- Closes the motor bay in a welding robot's elbow casting. Fitters take it off to reach cable plugs or change the motor.
- All positions are from the motor's axis: across, then up.
- The bay's opening runs from -76 to 65 mm across and from -124 to 72 mm up, with its corners cut off.
- The casting's flat face round it runs from -84 to 72 and from -132 to 94. Its two corners on the -84 side are cut off by about 25 mm.
- M5 threads at (-64, -116), (62, -122), (62, 78) and (-66, 72).
- A grease nipple at (113, 84) must stay free.
- The motor ends 12 mm below the face.
- Spatter and grit outside; no pressure, no oil.
- 800 a year.

Nothing inside reaches the face, so a flat plate does it: 2 mm aluminium 5052, laser-cut and powder-coated. It rides on a moving arm, and it only has to keep spatter and fingers out.

The outline follows the casting's face about 1 mm inside its edge, cut corners included, so no rim stands out to catch on a fixture. That makes it 154 x 224 mm, with at least 6 mm of overlap along every side of the opening. Its right edge, at 71 mm, leaves the grease nipple free.

Four 5.5 mm holes take M5 screws at the corners, where the opening is cut back and the casting has metal. With only four screws the lid comes off quickly. There is no seal, as the bay holds no oil.

The model, in build123d:

```python
"""Elbow lid."""

import math
from build123d import *

CLEAR = {3: 3.4, 4: 4.5, 5: 5.5, 6: 6.6, 8: 9, 10: 11, 12: 13.5, 16: 18}
ELBOW_BOX = [(-62, -136, 10), (76, -136, 8), (76, 98, 8), (-64, 98, 10), (-88, 72, 10), (-88, -110, 10)]
LID_SCREWS = [(-64, -116), (62, -122), (62, 78), (-66, 72)]
LID_THICK = 2


def belt(wheels, inset=0):
    """The outline of a belt laid anticlockwise round wheels (u, v, radius); a negative radius presses it in from outside."""
    wheels = [(Vector(u, v), r - inset) for u, v, r in wheels]
    normals = []
    for (a, ra), (b, rb) in zip(wheels, wheels[1:] + wheels[:1]):
        normals.append(math.atan2((b - a).Y, (b - a).X) - math.acos((ra - rb) / (b - a).length))
    edges = []
    for k, (centre, r) in enumerate(wheels):
        sweep = (normals[k] - normals[k - 1]) % math.tau - (math.tau if r < 0 else 0)
        ways = [Vector(math.cos(t), math.sin(t)) for t in (normals[k - 1], normals[k - 1] + sweep / 2, normals[k])]
        after, r_after = wheels[(k + 1) % len(wheels)]
        edges += [Edge.make_three_point_arc(*(centre + w * r for w in ways)), Edge.make_line(centre + ways[2] * r, after + ways[2] * r_after)]
    return Face(Wire(edges))


def outline(corners, inset=0):
    """A polygon through corners (u, v, radius), anticlockwise, with its sides moved in by inset."""
    wheels = []
    for k, (u, v, r) in enumerate(corners):
        here = Vector(u, v)
        a, b = (here - Vector(*corners[k - 1][:2])).normalized(), (Vector(*corners[(k + 1) % len(corners)][:2]) - here).normalized()
        r = max(r - inset, 1) if a.cross(b).Z > 0 else -max(r + inset, 1)
        centre = here + Vector(-a.Y - b.Y, a.X + b.X) * ((r + inset) / (1 + a.dot(b)))
        wheels.append((centre.X, centre.Y, r))
    return belt(wheels)


def plate(shape, thick, *holes):
    """A flat piece with holes (diameter, spots)."""
    with BuildPart() as flat:
        extrude(shape, thick, dir=(0, 0, 1))
        for d, spots in holes:
            with Locations(*spots):
                Hole(d / 2)
    return flat.part


result = plate(outline(ELBOW_BOX, 5), LID_THICK, (CLEAR[5], LID_SCREWS))
```
